This is the outer grip of a hand pipette, hung on the index finger while the thumb presses with up to 35 N, and its measuring unit slides in from below: a round shaft 19.5 mm across at 23 mm above the mouth and 18.2 mm at 87 mm. From the mouth, a 7.6 × 2.6 mm key at 26.3 mm carries the thumb's load into the front wall, figures show over 6.4 × 20.6 mm centred at 50 mm, and a 12.5 mm adjusting neck leaves the top, its 17 mm flange stopping at 114 mm. Opposite the finger, a release slide reaches 17.1 mm from the axis, needs all space beyond 11.7 mm above 100.5 mm, and stops there under 30 N; an ABS cover, 16.8 mm long, is cemented over the finger rest, the section may be 35 × 26 mm, ethanol wipes the outside, and 50,000 are made yearly.

Since the measuring unit enters from below, the handle can be one closed shell without a joint along the grip. It is moulded in ABS, which solvent cement bonds to the ABS cover.

- **Bore:** a core 114 mm long must leave through the mouth, so the bore has 0.6° of draft. The outside tapers by only 0.2°, and the wall grows from 1.3 mm at the mouth to 2.1 mm at the top.
- **Key hole:** it is 0.06 mm smaller than the key each way, so the two can't knock. Its 6 mm flat in a 1.48 mm wall carries 35/(6 × 1.48) = 4 MPa.
- **Finger hook:** solid, it would be over 8 mm thick near its root and would sink. It is cored from above, and the cover closes the opening.
- **Release stop:** the wall's 2 mm edge at 100.5 mm forms the shoulder for the pad.
- **Grip:** 31 × 23 mm, with 13 grooves 0.35 mm deep. They run out on the flanks, so the mould halves open freely.

The part in CadQuery (millimetres):

```python
"""Handle."""

from math import radians, sqrt, tan
import cadquery as cq

DRAFT = 0.6
GRIP = (11.4, 8.6, 11, 40)  # section: radius at the hook, radius at the ejector, their distance, radius of the flanks
GRIP_TAPER, RIM_WALL = 0.2, 1.3
TOP, TOP_LEAN, TOP_EDGE, CEILING, NECK_HOLE = 116.6, 3, 2, 114, 12.8
SHOULDER, NOTCH_X, NOTCH_LEAN, NOTCH_WALL = 100.5, 11.5, 1.1, 2.3
HOOK = [((-8, 95), (2, 118), 9.4), ((-10.2, 99.5), (-3, 118.2), 9.5), ((-11.4, 103.5), (-8, 118.1), 9.2), ((-13.2, 106.6), (-12.5, 117.8), 8.8), ((-16, 108.4), (-16.5, 117.2), 8.5),
        ((-19, 109), (-20.5, 116.1), 8.2), ((-22, 108.6), (-24.2, 114.1), 7.9), ((-24.8, 107.2), (-27.4, 111.3), 7.6), ((-27.3, 105), (-29.8, 107.8), 7.2),
        ((-29.1, 102.4), (-31.2, 103.8), 6.6)]  # sections: a point (x, z) under the hook, one over it, half the width
COVER_X = -17.8
COVER_L = 16.8
COVER_ENDS = ((5.8, 4.5), (6.8, 2.2))  # half width and corner radius, at the hook's end and at its root
COVER_SEAT = (-12.5, 88, 28)  # centre x, z and radius of the barrel that it lies on
COVER_LIP = 0.8
COVER_SKIRT = 1.6
GROOVES, GROOVE_0, GROOVE_PITCH, GROOVE_DEPTH, GROOVE_R, GROOVE_SHIFT = 13, 28.5, 5.5, 0.35, 2.5, 0.4
WINDOW_Z, WINDOW = 50, (6.4, 20.6)
KEY_Z = 26.3
KEY = (7.6, 2.6)
KEY_GRIP = 0.06


def slab(points, half):
    """A prism through the points (x, z), reaching half to each side of the XZ plane."""
    return cq.Workplane("XZ", origin=(0, half, 0)).polyline(points).close().extrude(2 * half)


def egg(section, inset=0):
    """Two circles on the x axis, joined by tangent arcs."""
    big, small, apart, flank = section
    x = ((flank - big) ** 2 - (flank - small) ** 2 + apart ** 2) / (2 * apart)
    centre = cq.Vector(x, -sqrt((flank - big) ** 2 - x * x), 0)
    a, b = (centre + (p - centre).normalized() * (flank - inset) for p in (cq.Vector(0, 0, 0), cq.Vector(apart, 0, 0)))
    mid = centre + ((a + b) * 0.5 - centre).normalized() * (flank - inset)
    return (
        cq.Workplane("XY")
        .moveTo(a.x, a.y)
        .threePointArc((inset - big, 0), (a.x, -a.y))
        .threePointArc((mid.x, -mid.y), (b.x, -b.y))
        .threePointArc((apart + small - inset, 0), (b.x, b.y))
        .threePointArc((mid.x, mid.y), (a.x, a.y))
        .close()
    )


def front(y, z):
    """A workplane that faces the back of the pipette."""
    return cq.Workplane(cq.Plane((0, y, z), (-1, 0, 0), (0, 1, 0)))


def rounded(width, height, radius):
    return cq.Sketch().rect(width, height).vertices().fillet(radius)


def handle_outside(z):
    return GRIP[0] - z * tan(radians(GRIP_TAPER))


def top(x):
    """Height of the sloping top."""
    return TOP - x * tan(radians(TOP_LEAN))


def hook_section(under, over, half):
    """A full oval whose crowns lean from the parting plane, for draft."""
    under, over = (cq.Vector(x, 0, z) for x, z in (under, over))
    mid, up = (under + over) * 0.5, (over - under) * 0.5
    quarter = [(0, 1), (0.42, 0.96), (0.78, 0.82), (0.96, 0.46)]
    side = [(u, -v) for u, v in quarter] + [(1, 0)] + quarter[::-1]
    return cq.Wire.assembleEdges([
        cq.Edge.makeSpline(
            [mid + up * v + across * u for u, v in side],
            tangents=[across * 0.4 + up * 0.03, across * -0.4 + up * 0.03],
            parameters=list(range(9)),
            scale=False,
        )
        for across in (cq.Vector(0, half, 0), cq.Vector(0, -half, 0))
    ])


def cover_seat(lift=0):
    """The barrel on which the hook cover lies."""
    x, z, r = COVER_SEAT
    return cq.Workplane("XZ", origin=(x, 20, z)).circle(r + lift).extrude(40)


def cover_prism(inset, taper=0):
    """The hook cover's outline, drawn down through the hook. It widens toward the root, which is cored under it."""
    x, (narrow, wide) = COVER_L / 2 - inset, (half - inset for half, _ in COVER_ENDS)
    plan = (
        cq.Sketch()
        .polygon([(-x, -narrow), (x, -wide), (x, wide), (-x, narrow), (-x, -narrow)])
        .vertices("<X").fillet(COVER_ENDS[0][1] - inset)
        .reset()
        .vertices(">X").fillet(COVER_ENDS[1][1] - inset)
        .reset()
    )
    return cq.Workplane(cq.Plane((COVER_X, 0, 120), (1, 0, 0), (0, 0, -1))).placeSketch(plan).extrude(18, taper=taper)


hook = (
    cq.Workplane(obj=cq.Solid.makeLoft([hook_section(*row) for row in HOOK]))
    .faces("<X").edges().fillet(0.5)
)

notch_x = NOTCH_X - NOTCH_WALL
handle_room = (
    egg(GRIP, RIM_WALL).extrude(CEILING, taper=DRAFT)
    .cut(slab([(notch_x, SHOULDER), (30, SHOULDER), (30, 120), (notch_x - 0.25, 120)], 20))
)

# Sloping top, ejector notch, neck hole, and the hook's seat and coring
edge = NOTCH_X - NOTCH_LEAN
above = (
    slab([(-60, top(-60)), (edge, top(edge)), (NOTCH_X, SHOULDER), (50, SHOULDER), (50, 140), (-60, 140)], 40)
    .edges(cq.selectors.NearestToPointSelector((edge, 0, TOP))).fillet(TOP_EDGE)
)
handle_top_cuts = (
    cover_prism(COVER_LIP + 0.1, 1).intersect(hook.translate((0.8, 0, 2)))  # coring
    .union(cover_prism(COVER_LIP).cut(cover_seat(-COVER_SKIRT - 0.2)))
    .union(cover_prism(-0.1).cut(cover_seat()))
    .union(above)
    .union(cq.Workplane("XY", origin=(0, 0, CEILING)).circle(NECK_HOLE / 2).extrude(10))
)

# grip grooves, running out on the flanks
levels = [GROOVE_0 + i * GROOVE_PITCH for i in range(GROOVES)]
grooves = (
    cq.Workplane("YZ", origin=(GROOVE_SHIFT, 0, 0))
    .pushPoints([(handle_outside(z) - GROOVE_DEPTH + GROOVE_SHIFT + GROOVE_R, z) for z in levels])
    .circle(GROOVE_R)
    .revolve(180, (0, 0, 0), (0, 1, 0))
)

window = (
    front(-12, WINDOW_Z)
    .placeSketch(rounded(WINDOW[0] + 1.6, WINDOW[1] + 1.6, 1.3))
    .extrude(3.6, taper=15)
)
key = (
    front(-12, KEY_Z)
    .placeSketch(rounded(KEY[0] - KEY_GRIP, KEY[1] - KEY_GRIP, 0.8 - KEY_GRIP / 2))
    .extrude(4)
)

handle = (
    egg(GRIP).extrude(TOP + 2, taper=GRIP_TAPER)
    .cut(slab([(-60, top(-60) + 0.03), (60, top(60) + 0.03), (60, 140), (-60, 140)], 40))
    .faces(">Z").edges().fillet(TOP_EDGE)
    .cut(grooves)
    .union(hook)
    .cut(handle_top_cuts)
    .cut(handle_room)
    .cut(window)
    .cut(key)
)

result = handle
```
